This part is the visible inner face of a toy robot's drinks bay, open to the rear. Positions are x from the middle, y rearward, z above the table, in mm. A can, 66 x 122, stands centred at y 3, z 47 on a pan whose front lip has its inner face at y -33.4 and its top at z 50.2; drips must land in the pan. The shell's edge runs at y -12.5 up to z 168, then curves back to y 19 at z 208. Its six bosses for 2.2 mm screws face rearward at y -24.2, x ±31.5, z 70, 119 and 174; cable ribs end at y -32.5.

A removable tray with 7 N at y 3 has its underside at z 111. Its two tongues, 3.6 thick, span x 24 to 31.5 and end at y -28.8; a sprung catch beside each, out to x 34, hooks at y -25.9. The part also carries a 28 x 5 speaker under the overhang and an 8 x 6 x 3 receiver that looks rearward over the can. Yearly need: 60,000.

One black ABS moulding, 1.6 mm thick, can do all of this if everything the bay shows is formed from one side. Up to z 150 the hollow is 18.2 mm deep, which puts its face at y -30.7 and its back just clear of the cable ribs; above that it grows shallower, where a can narrows to its neck. Except at its outer edges, which pass over the pan's lip, the foot ends at z 48.9, 1.3 mm below the lip's top, so what runs down it drips into the pan. From level ends, drips on the last 1.6 mm or so at each side, outside x 37.2, could drop on the lip or beyond it. The lower end of each outer edge therefore slopes at 45 degrees, from about z 54 at the shell down to z 51.1 at x 36. It leads them in over the lip to the side of the foot, 1.2 mm inside the lip's inner face at x 37.2; a slope that ended at x 37 would leave 0.2 mm, and a drop could catch on the lip's top.

Screws sink into wells with 1.4 mm floors that sit on the shell's bosses. The tray rests on two ledges ending at y -12.9, set out at x 30 to 34 so that they clear the can. Its load hangs 16 mm behind them and the tongues end 16 mm ahead, so the sockets are pushed up with about 7 N. They have 0.15 mm of play in height, and their outer walls stop at y -25.9 for the catches.

The receiver's window is centred at z 174, 5 mm above the can. A ring seats the speaker behind a narrow slot.

The model, in CadQuery:

```python
"""Bay liner."""

import math
import cadquery as cq

WALL = 1.8
DRAFT, LEAST_DRAFT = 0.7, 0.55
SEAM = 0.15  # gap between two covers
CLEAR_D = 2.5
WELL_D = 4.7  # takes a screw's head
WELL_WALL = 1.25
WELL_FLOOR = 1.4
FACE_SLOPE = 43
CHIN_Y, CHIN_Z = -41.3, 188.6
FACE_OUTLINE = [(0, 1), (12, 1.3), (24, 3.2), (34, 6.6), (39.3, 12.3), (40.2, 21), (38.3, 31), (34.8, 40), (31.3, 46.8), (28.8, 50.8), (25.6, 47.4), (21.5, 45.4), (12, 45.4), (0, 45.4)]
RIM_MARGIN = 1  # white rim round the bezel
BEZEL_T = 1.6
TOWER_HALF = 41
TOWER_PLAN = [(0, 0), (12, 0.2), (24, 1.5), (34.5, 3.8), (40.3, 9.5), (40.7, 19), (40.9, 30), (41.15, 42), (41.1, 49.5), (36.5, 65), (29, 69), (20, 73), (10, 73), (0, 73)]
TOWER_ROWS = [(-38.3, 22, -1.8, 0, 0, 0), (-39.3, 24.3, -1, 0, 0, 0), (-40.1, 27.5, -0.3, 0, 0, 0), (-40.4, 33, 0, 0, 0, 0), (-40.4, 45, 0, 0, 0, 0),
              (-39.9, 60, -0.1, 0, 0, 0), (-38.4, 85, -0.3, 0, 0, 0), (-37.5, 120, -0.4, 0, 0, 0), (-37.5, 145, -0.4, 0, 0, 0), (-38.2, 165, -0.35, 6, 0, 0),
              (-39.4, 177, -0.25, 11, 0, 1), (-40.1, 183.5, 0.25, 16.5, 0.23, 2.2)]
CHEEK_Y = -12.5
BAY_ROWS = [(CHEEK_Y, 40, 0, 18.2), (CHEEK_Y, 100, 0, 18.2), (CHEEK_Y, 150, 0, 18.2), (CHEEK_Y, 168, 0, 13.4), (-12.2, 178, 6, 8.8), (-9.5, 187.5, 25, 4.6),
            (-4, 194, 44, 2.6), (3, 199.5, 54, 1.6), (11, 204.3, 60, 1), (19, 208.3, 64, 0.4), (28, 212.3, 66, 0.2)]
BAY_SECTION = [(0, 1), (10, 1), (22, 0.86), (31, 0.45), (35, 0), (39, 0), (50, 0)]  # x, share of the depth
LINER_T = 1.6
LINER_FOOT, LINER_NOTCH = 48.9, (36, 51.1)  # the liner ends inside the floor's lip, high enough to dip under the head as it goes in
LINER_SCREW_X, LINER_SCREW_Y, LINER_SCREW_Z = 31.5, -22.8, (70, 119, 174)
WINDOW, WINDOW_Z, WINDOW_SEAT_Y = (7, 5), 174, -26.8
RECEIVER = (8, 6, 3)
SOUND_SLOT_W, SOUND_SLOT_Z = 2.2, (200.6, 205.2)
SPEAKER_Y, SPEAKER_Z, SPEAKER_TILT = -4.8, 199.9, 32
SPEAKER_D = 28
SPEAKER_RIM = 2
TRAY_Z = 111
TRAY_TONGUE_X, TRAY_TONGUE_END, TRAY_TONGUE_T, TRAY_PLAY = (24, 31.5), -28.8, 3.6, 0.15
TRAY_LEDGE_X, TRAY_LEDGE_END, TRAY_LEDGE_T, TRAY_SOCKET_WALL = (30, 34), -12.9, 2.8, 1.2  # two ledges that clear the can
CATCH_X = (32.6, 34)
CATCH_Y = -25.9
BAY_FLOOR_Z = 47
BAY_FLOOR_FRONT = -34.6


def tilted(y, z, tilt):
    """A plane that rises toward the rear."""
    return cq.Plane((0, y, z), (1, 0, 0), (0, -math.sin(math.radians(tilt)), math.cos(math.radians(tilt))))


def both(x, *rest):
    return [(-x, *rest), (x, *rest)]


def lean(height, draft=DRAFT):
    return abs(height) * math.tan(math.radians(draft))


def pad(y, xs, zs, height, draft=0, radius=0):
    """Feature: a rectangle at y, extruded toward the front. Draft narrows it away from there."""
    def section(inset):
        sketch = cq.Sketch().rect(abs(xs[1] - xs[0]) - 2 * inset, abs(zs[1] - zs[0]) - 2 * inset)
        return sketch.vertices().fillet(radius - inset) if radius else sketch

    start = cq.Workplane("XZ", origin=(sum(xs) / 2, y, sum(zs) / 2))
    if not draft:
        return start.placeSketch(section(0)).extrude(height)
    far = section(lean(height, draft)).moved(cq.Location(cq.Vector(0, 0, height)))
    return start.placeSketch(section(0), far).loft(ruled=True)


def rounds(y, places, d, height, draft=0):
    """Feature: bosses or holes of diameter d at y, toward the front. Draft narrows them away from there."""
    way = cq.Vector(0, -math.copysign(1, height), 0)
    solids = []
    for x, z in places:
        start = cq.Vector(x, y, z)
        if draft:
            solids.append(cq.Solid.makeCone(d / 2, d / 2 - lean(height, draft), abs(height), start, way))
        else:
            solids.append(cq.Solid.makeCylinder(d / 2, abs(height), start, way))
    return cq.Workplane(obj=cq.Compound.makeCompound(solids))


def eased(rows, last_steps=0, most_steps=4):
    """More rows, on curves that pass through the given ones and never overshoot them."""
    spans = [math.dist(a[:2], b[:2]) for a, b in zip(rows, rows[1:])]
    rates = [[(v - u) / h for u, v in zip(a, b)] for a, b, h in zip(rows, rows[1:], spans)]
    slopes = [rates[0], *([2 * p * q / (p + q) if p * q > 0 else 0 for p, q in zip(a, b)] for a, b in zip(rates, rates[1:])), rates[-1]]
    out = []
    for k, h in enumerate(spans):
        steps = last_steps if last_steps and k == len(spans) - 1 else min(max(round(h / 5), 2), most_steps)
        for t in (i / steps for i in range(steps)):
            out.append(tuple((1 + 2 * t) * (1 - t) ** 2 * a + t * (1 - t) ** 2 * h * p + t * t * (3 - 2 * t) * b + t * t * (t - 1) * h * q
                             for a, b, p, q in zip(rows[k], rows[k + 1], slopes[k], slopes[k + 1])))
    return out + [rows[-1]]


def inset_points(half, inset, stretch=1):
    """A half outline moved inward; stretch moves it further along y than along x."""
    ring = [cq.Vector(x, y) for x, y in [(-half[1][0], half[1][1]), *half, (-half[-2][0], half[-2][1])]]
    out = []
    for a, b, c in zip(ring, ring[1:], ring[2:]):
        way = ((b - a).normalized() + (c - b).normalized()).normalized()
        shift = inset / math.sqrt(way.dot((b - a).normalized()))
        out.append((b.x - way.y * shift, b.y + way.x * shift * stretch))
    return out


def curve(points, plane):
    """A cubic B-spline from its control points, drawn through its points at the knots."""
    p = [plane.toWorldCoords(point) for point in points]
    through = [
        p[0],
        (p[1] * 3 + p[2] * 7 + p[3] * 2) * (1 / 12),
        *((a + b * 4 + c) * (1 / 6) for a, b, c in zip(p[2:-2], p[3:-2], p[4:-2])),
        (p[-2] * 3 + p[-3] * 7 + p[-4] * 2) * (1 / 12),
        p[-1],
    ]
    tangents = [(p[1] - p[0]) * 3, (p[-1] - p[-2]) * 3]
    return cq.Edge.makeSpline(through, tangents=tangents, parameters=[float(k) for k in range(len(through))], scale=False)


def outline(half, inset, plane, stretch=1, joint=5):
    """A smooth closed outline from the control points of its right half: two splines, which meet at the point 'joint' and at its mirror image."""
    right = [cq.Vector(x, y) for x, y in inset_points(half, inset, stretch)]
    left = [cq.Vector(-point.x, point.y) for point in right]
    edges = []
    for p in (left[joint + 1:0:-1] + right[:joint + 2], right[joint - 1:-1] + left[:joint - 2:-1]):
        start = [(p[0] + p[1] * 4 + p[2]) * (1 / 6), (p[1] * 2 + p[2]) * (1 / 3)]
        end = [(p[-2] * 2 + p[-3]) * (1 / 3), (p[-1] + p[-2] * 4 + p[-3]) * (1 / 6)]
        edges.append(curve([*start, *p[2:-2], *end], plane))
    return cq.Wire.assembleEdges(edges)


FACE = tilted(CHIN_Y, CHIN_Z, FACE_SLOPE)
RIM_OUTLINE = inset_points(FACE_OUTLINE, -RIM_MARGIN)
RIM_STRETCH = 1 / math.cos(math.radians(FACE_SLOPE))
SPEAKER_SEAT = tilted(SPEAKER_Y, SPEAKER_Z, SPEAKER_TILT)


def tower_body(inset):
    """The robot's shell as a plain solid, before its bay is opened, inset from the skin."""
    chin = FACE.toWorldCoords((0, 0, -BEZEL_T))
    sections = []
    side_start, back = TOWER_PLAN[5][1], TOWER_PLAN[-1][1]
    rearward = [max(s - side_start, 0) / (back - side_start) for _, s in TOWER_PLAN]
    for y, z, gain, tilt, share, flare in eased([*TOWER_ROWS, (chin.y, chin.z, 0, FACE_SLOPE, 1, 0)], 8):
        half = [((1 - share) * x * (1 + gain / TOWER_HALF) + share * u + flare * rear * (x > 0), (1 - share) * s + share * v)
                for (x, s), (u, v), rear in zip(TOWER_PLAN, RIM_OUTLINE, rearward)]
        sections.append(outline(half, inset, tilted(y, z, tilt), 1 + (RIM_STRETCH - 1) * tilt / FACE_SLOPE))
    return cq.Workplane(obj=cq.Solid.makeLoft(sections))


def bay_body(start, end):
    """A layer along the bay's face, from start to end, measured into the liner."""
    sections = []
    for y, z, tilt, depth in eased(BAY_ROWS, most_steps=12):
        plane = tilted(y, z, -tilt)
        section = [(x, -share * depth) for x, share in BAY_SECTION]
        steep = 1 + 0.2 * math.sin(math.pi * (1 - depth / BAY_ROWS[0][3]))
        curves = []
        for into in (start, end):
            half = inset_points([*section, (2 * section[-1][0], 0), (0, 9)], -max(into, -1), steep)[:-2]
            points = [(-x, s) for x, s in half[:0:-1]] + half
            curves.append(curve([(x, s - min(into + 1, 0)) for x, s in points], plane))
        a, b = curves
        sections.append(cq.Wire.assembleEdges([a, cq.Edge.makeLine(a.endPoint(), b.endPoint()), b, cq.Edge.makeLine(b.startPoint(), a.startPoint())]))
    return cq.Workplane(obj=cq.Solid.makeLoft(sections))


LINER_SCREWS = [place for z in LINER_SCREW_Z for place in both(LINER_SCREW_X, z)]
LINER_BOSS_Y = LINER_SCREW_Y - WELL_FLOOR
TRAY_SOCKET_X, TRAY_SOCKET_L = (TRAY_TONGUE_X[0] - TRAY_PLAY, CATCH_X[1] + TRAY_PLAY), TRAY_LEDGE_END - TRAY_TONGUE_END
CATCH_ROOM = [(TRAY_TONGUE_X[1], TRAY_TONGUE_END - 1), (TRAY_TONGUE_X[1], TRAY_TONGUE_END), (CATCH_X[1], CATCH_Y), (TOWER_HALF, CATCH_Y), (TOWER_HALF, TRAY_TONGUE_END - 1)]


def grown(pair, by):
    return min(pair) - by, max(pair) + by


def swept(d, gain):
    seat = SPEAKER_SEAT.origin
    near = cq.Wire.makeCircle(d / 2, seat, SPEAKER_SEAT.zDir)
    far = cq.Wire.makeCircle(d / 2 + gain, seat + cq.Vector(0, 16, 0), SPEAKER_SEAT.zDir)
    return cq.Workplane(obj=cq.Solid.makeLoft([near, far], True))


socket_x = [[way * x for x in TRAY_SOCKET_X] for way in (-1, 1)]
socket_z = (TRAY_Z + lean(TRAY_SOCKET_L, LEAST_DRAFT), TRAY_Z + TRAY_TONGUE_T + TRAY_PLAY)
seat_x, seat_z = grown((0, 0), RECEIVER[0] / 2 + 0.1), grown((WINDOW_Z, WINDOW_Z), RECEIVER[1] / 2 + 0.1)
bay_room = bay_body(-14, LINER_T / 2)

fittings = rounds(LINER_BOSS_Y, LINER_SCREWS, WELL_D + 2 * WELL_WALL, -10.5, -DRAFT)
for xs in socket_x:
    fittings = fittings.union(pad(TRAY_TONGUE_END, grown(xs, TRAY_SOCKET_WALL), grown(socket_z, LINER_T), -TRAY_SOCKET_L, -DRAFT))
for way in (-1, 1):  # the outer walls end short, for the tray's catches
    catch_room = cq.Workplane("XY", origin=(0, 0, TRAY_Z - 2)).polyline([(way * x, y) for x, y in CATCH_ROOM]).close().extrude(TRAY_TONGUE_T + 3.9)
    fittings = fittings.cut(catch_room)
fittings = (
    fittings
    .union(pad(WINDOW_SEAT_Y - 2, grown(seat_x, 1.2), grown(seat_z, 1.2), -12, -DRAFT))
    .union(swept(SPEAKER_D + 0.6, 0.4))
    .cut(swept(SPEAKER_D - 2 * SPEAKER_RIM, -0.4))
    .cut(bay_room)
)

# the tray rests on them, and its tongues bear up in the sockets
left_ledge, right_ledge = (
    pad(TRAY_LEDGE_END, [way * x for x in TRAY_LEDGE_X], (TRAY_Z - TRAY_LEDGE_T, TRAY_Z + 1), TRAY_SOCKET_L - 4, -LEAST_DRAFT, 0.6)
    for way in (-1, 1)
)
ledges = left_ledge.union(right_ledge).intersect(bay_room)

liner = (
    bay_body(0, LINER_T)
    .cut(cq.Workplane("XY").box(150, 150, LINER_FOOT, centered=(True, True, False)))
    .intersect(tower_body(WALL + SEAM))
)
x, z = LINER_NOTCH
for way in (-1, 1):  # the outer edges end in 45 degree slopes, which lead drips in over the floor's lip
    notch = (
        cq.Workplane("XZ")
        .polyline([(way * x, BAY_FLOOR_Z), (way * x, z), (way * TOWER_HALF, z + TOWER_HALF - x), (way * TOWER_HALF, BAY_FLOOR_Z)])
        .close()
        .extrude(-BAY_FLOOR_FRONT)
    )
    liner = liner.cut(notch)
liner = (
    liner
    .union(fittings)
    .union(ledges)
    .cut(rounds(LINER_SCREW_Y, LINER_SCREWS, WELL_D, -14, -DRAFT))
    .cut(rounds(LINER_SCREW_Y, LINER_SCREWS, CLEAR_D, WELL_FLOOR))
)
for xs in socket_x:
    liner = liner.cut(pad(TRAY_TONGUE_END, xs, socket_z, -TRAY_SOCKET_L - 1, -LEAST_DRAFT))
liner = (
    liner
    .cut(pad(WINDOW_SEAT_Y, seat_x, seat_z, 3))
    .cut(pad(WINDOW_SEAT_Y - 0.6, (-7, 0), seat_z, 2))  # way out for the receiver's legs
    .cut(pad(WINDOW_SEAT_Y, grown((0, 0), WINDOW[0] / 2), grown((WINDOW_Z, WINDOW_Z), WINDOW[1] / 2), -12, -DRAFT))
    .cut(pad(-3, grown((0, 0), SOUND_SLOT_W / 2), SOUND_SLOT_Z, -20, -LEAST_DRAFT, 0.9))
)

result = liner
```
